- Holds a servo motor that drives a toothed belt inside a robot's arm.
- Datum: the motor's axis and this part's underside; x toward the driven pulley, 75 mm away.
- Motor below, shaft up: 44 mm square, 30 mm pilot standing 3 mm high, four M4 threads on a 46 mm circle at 45°.
- The belt pulley's lower end turns at z = 5.
- Below: four 10 mm round supports at (0, ±37) and (18, ±37), with M4 screws from above.
- Above: two 10 mm tubes at (9, ±30) carry a brake; their M4 screws end in this part.
- The belt is tensioned by moving the motor 1.5 mm either way.
- In the way: 8 mm posts at (-13, ±35), and a housing 90 mm across at (75, 0).
- Belt force at peak torque is 36 N, plus pretension.
- 200 a year.

The pulley leaves 5 mm above the underside. A 4 mm plate keeps 1 mm clear of it, and the motor's screws must then be sunk flush. Steel gives the brake's M4 screws one diameter of thread in that thickness; aluminium would hold them less well.

The outline is a T. Its wide part, ±43 mm, covers supports and brake tubes. It starts at x = -7, 2 mm from the posts, and narrows to ±24 mm to pass between them. The front edge at x = 26 stays 4 mm from the housing. Both gaps are larger than the tensioning travel.

Four slots of 7.5 × 4.5 mm along x let the whole motor slide by 1.5 mm each way. A 30.3 mm hole centres the pilot.

The flat outline, slots and pilot hole suit the laser. Countersinking and tapping follow, then zinc plating.

The model, in CadQuery:

```python
"""J3 motor plate. Here x counts from the arm's own joint, so the motor's axis is at x = 125; the underside is z = 0."""

import cadquery as cq

CLEAR = {3: 3.4, 4: 4.5, 5: 5.5, 6: 6.6, 8: 9}  # ISO 273 clearance holes


def grid(xs, ys):
    return [(x, y) for x in xs for y in ys]


def both(v):
    return (-v, v)


def mirrored(half):
    """Corners on one side of the x axis, followed by their mirror images."""
    return half + [(x, -y) for x, y in reversed(half)]


J3_MOTOR_PILOT = 30
J3_MOTOR_PCD = 46
J3_X = 125
PLATE_T = 4
J3_PILLARS = grid((125, 143), both(37))
BRAKE_PILLARS = grid([134], both(30))


def make_j3_motor_plate():
    plate = (
        cq.Workplane("XY")
        .polyline(mirrored([(151, 43), (118, 43), (118, 24), (101, 24)]))
        .close()
        .extrude(PLATE_T)
        .edges("|Z")
        .fillet(3)
    )
    # the motor's pilot and its countersunk screws
    plate = (
        plate.faces(">Z")
        .workplane(origin=(J3_X, 0, PLATE_T))
        .hole(J3_MOTOR_PILOT + 0.3)
        .faces(">Z")
        .workplane(origin=(J3_X, 0, PLATE_T))
        .polarArray(J3_MOTOR_PCD / 2, 45, 360, 4)
        .cskHole(CLEAR[4], 8.96, 90)
    )
    # slots for the plate's pillars, tapped holes for the brake's
    return (
        plate.faces(">Z")
        .workplane(origin=(0, 0, PLATE_T))
        .pushPoints(J3_PILLARS)
        .slot2D(7.5, CLEAR[4])
        .cutThruAll()
        .faces(">Z")
        .workplane(origin=(0, 0, PLATE_T))
        .pushPoints(BRAKE_PILLARS)
        .hole(4)
    )


result = make_j3_motor_plate()
```
